When a robot's gripper is put together, a box beam is laid on two posts and then screwed down. The fitter needs something that sets the beam sideways on the left post.

Take the post's top as datum. The post is 50 mm wide and the beam 70 mm, centred on it, so the beam overhangs the post's flat side by 10 mm. The beam's side is flat for at least 30 mm above the datum, except for small rounded corners. In the post's side there is an M5 thread, 12 mm below its top, for a screw reaching 9 mm in. There is room for 25 mm along the beam and 25 mm out from the post, screw head included.

Once the beam's own screws are tight, this part carries no load. It must not hold the beam off the post. 500 a year.

The part has to bridge a 10 mm step: it bears on the post below and on the beam's side above. That step is the same along its whole length, so I put it into an extruded 6063 profile and saw off slices of 22 mm. Only one hole is left to drill.

The lower part is 16 mm thick and fills the space under the overhang. It ends 2 mm below the post's top, so that the beam rests on the post and not on the stop. A gap of 0.3 mm would be too little: the screw's hole lets the stop sit 0.25 mm high, and a turn of 0.3° about the one screw lifts a corner by the other 0.05 mm, so the stop could hold the beam off. With 2 mm, the stop can sit high and still turn by 9° without touching the beam's underside.

Above it, a lip 6 mm thick stands 18 mm up along the beam's side. That is well past the beam's rounded corner, so it lines up on the flat.

A 5.5 mm hole takes one M5 × 25 screw. One is enough, since the stop only guides the beam while it is being fitted. The slices are anodised.

The model, in CadQuery:

```python
"""Beam stop.

The origin lies on the post's side, on the screw's axis, 12 mm below the post's top. x runs along the beam, y points up and z out from the post.
"""

import cadquery as cq

CLEARANCE = {2: 2.4, 3: 3.4, 4: 4.5, 5: 5.5, 6: 6.6, 8: 9, 12: 13.5}


class BEAM:
    wide = 70


class STOP:
    """The block that lines the beam up on the left post; gap: between its step and the beam."""
    wide, thick, below, above, gap = 22, 16, 24, 18, 2


class POST:
    wide = 50


def stop_outline():
    """Across the block, in (y, z); its step lies under the beam, and stays clear of it however the screw's play lets the block sit."""
    step, rebate = STOP.below / 2, (BEAM.wide - POST.wide) / 2
    return [(-step, 0), (step - STOP.gap, 0), (step - STOP.gap, rebate), (step + STOP.above, rebate), (step + STOP.above, STOP.thick), (-step, STOP.thick)]


stop = (
    cq.Workplane("YZ")
    .polyline(stop_outline())
    .close()
    .extrude(STOP.wide / 2, both=True)
    .faces(">Z")
    .workplane(origin=(0, 0, STOP.thick))
    .hole(CLEARANCE[5])
)

result = stop
```
